A contact pin for a GU5.3 lamp base. Each lamp has two, so the yearly number is 100,000.

The plastic base is moulded round the pin. Taking the base's outer end as zero, the pin stands out 7 mm and is 1.5 mm thick there, to suit the standard socket. Inward it passes through 3 mm of plastic and then a 1.7 mm hole in a circuit board, whose far face is 9.2 mm in. It is soldered on that face.

Users push the socket on and pull it off by hand, and the pin must neither slide nor loosen in the plastic. It carries up to 0.5 A at 12 V. The air round it is closed in but may be damp after a lamp change, so the contact surface should stay bright. The tip should find the socket easily.

Brass wire, cold headed, gives a conducting pin that solders well, with no metal cut away. Nickel plating keeps the contact bright in damp air.

The pin is 1.5 mm thick and 17.5 mm long. Of that, 7 mm stands out and 10.5 mm runs inward, which leaves 1.3 mm beyond the board for the solder.

A smooth pin could slide in the plastic. A collar, 2.6 mm across and 0.8 mm thick, locks it both ways. It sits 1.1 to 1.9 mm in from the base's end, so the 3 mm floor covers it on both sides. The collar uses 0.8 x (2.6/1.5)² = 2.4 mm of wire, or 1.6 diameters, which one blow can upset without buckling.

The outer tip narrows by 0.2 mm a side over its last 0.5 mm, to lead into the socket.

CAD program (FreeCAD, mm):

```python
"""Pin."""

import FreeCAD as App
import Part
from FreeCAD import Vector

PIN_D = 1.5
PIN_OUT = 7
PIN_IN = 10.5
PIN_R = PIN_D / 2
PIN_COLLAR_R = 1.3
PIN_COLLAR_Z = (1.1, 1.9)
PIN_PROFILE = [(0, -PIN_OUT), (PIN_R - 0.2, -PIN_OUT), (PIN_R, 0.5 - PIN_OUT), (PIN_R, PIN_COLLAR_Z[0]),
               *[(PIN_COLLAR_R, z) for z in PIN_COLLAR_Z], (PIN_R, PIN_COLLAR_Z[1]), (PIN_R, PIN_IN), (0, PIN_IN)]

points = [Vector(r, 0, z) for r, z in PIN_PROFILE]
profile = Part.Face(Part.makePolygon(points + points[:1]))
result = profile.revolve(Vector(0, 0, 0), Vector(0, 0, 1), 360)

Part.show(result)
```
